- This is the stern cross member of a small amphibious robot. It ties two legs together and stiffens the deck.
- x is measured from the middle of the member, in mm. All screws are M3, with 5.7 heads.
- Underneath lies a 3 mm plastic deck, and below that the leg heads, 42 wide and centred at x ±108. Screw positions: x ±100 and ±116 for the legs, ±12 for two deck rails.
- On top sit a relay, with holes at x -82 and -72 and a 2 mm flange, and a switch plate 3 mm thick, with holes at x 28 and 52. The deck has a 6.5 mm hole below each of these four, so that their screws go in and are driven from underneath.
- Worst load: the whole 2.1 kg robot (21 N) lifted by the middle of this member, taken as 30 N between the legs.
- Indoor pool, splashed.
- Needed: one a year. Assembly is with hand tools.

Thirty newtons in the middle of a 216 mm span is a small load, so stiffness per gram and easy bolting decide. A 25.4 mm square tube of 6063 with 1 mm walls gives flat faces for the deck below and the fittings above. It is sawn from stock, drilled in a jig and anodised against pool water.

A screw right through both walls would squeeze the tube when tightened. Instead each screw clamps one wall only. Its head lies inside, having gone in through a 6.5 mm hole in the opposite wall, and its shank leaves through a 3.4 mm hole. Six screws point down and four up.

The weakest place is beside the middle, at x = 12, where both walls are drilled. The moment there is 15 x 96 = 1,440 N mm on about 650 mm³, or 2.2 MPa.

At 260 mm the tube ends 1 mm past the outer edge of each leg.

The part in FreeCAD (millimetres):

```python
"""Rear tube."""

import FreeCAD as App
import Part
from FreeCAD import Vector

SIDES = (-1, 1)
M3_CLEAR = 3.4
LEG_X = 108
ANGLE_HOLE_X = 8
TUBE = 25.4
TUBE_WALL = 1
REAR_TUBE_L = 260
ACCESS_D = 6.5
RAIL_BOLT_X = 12
TUBE_BOLT_XS = [s * x for s in SIDES for x in (RAIL_BOLT_X, LEG_X - ANGLE_HOLE_X, LEG_X + ANGLE_HOLE_X)]
RELAY_BOLT_XS = (-82, -72)
STOP_X = 40
STOP_PITCH = 24


def rod(d, at, way, length):
    """A round boss, or a hole, from a point along a direction."""
    return Part.makeCylinder(d / 2, length, at, way)


def about(size, middle=0):
    return middle - size / 2, middle + size / 2


Z = Vector(0, 0, 1)
STOP_BOLT_XS = about(STOP_PITCH, STOP_X)


def wall_bolt(at, way):
    """A bolt goes out through one wall along way, with its head inside the tube; it is put in and driven through the wall opposite."""
    return [(ACCESS_D, at - way * (TUBE / 2), way, TUBE_WALL), (M3_CLEAR, at + way * (TUBE / 2), -way, TUBE_WALL)]


def upright_bolts(xs, way):
    return [hole for x in xs for hole in wall_bolt(Vector(x, 0, 0), way)]


REAR_TUBE_HOLES = upright_bolts(TUBE_BOLT_XS, -Z) + upright_bolts(RELAY_BOLT_XS + STOP_BOLT_XS, Z)


def cross_tube(length, holes):
    inner = TUBE - 2 * TUBE_WALL
    tube = Part.makeBox(length, TUBE, TUBE, Vector(-length / 2, -TUBE / 2, -TUBE / 2))
    tube = tube.cut(Part.makeBox(length + 2, inner, inner, Vector(-length / 2 - 1, -inner / 2, -inner / 2)))
    for hole in holes:
        tube = tube.cut(rod(*hole))
    return tube


def make_rear_tube():
    return cross_tube(REAR_TUBE_L, REAR_TUBE_HOLES)


result = make_rear_tube()
Part.show(result)
```
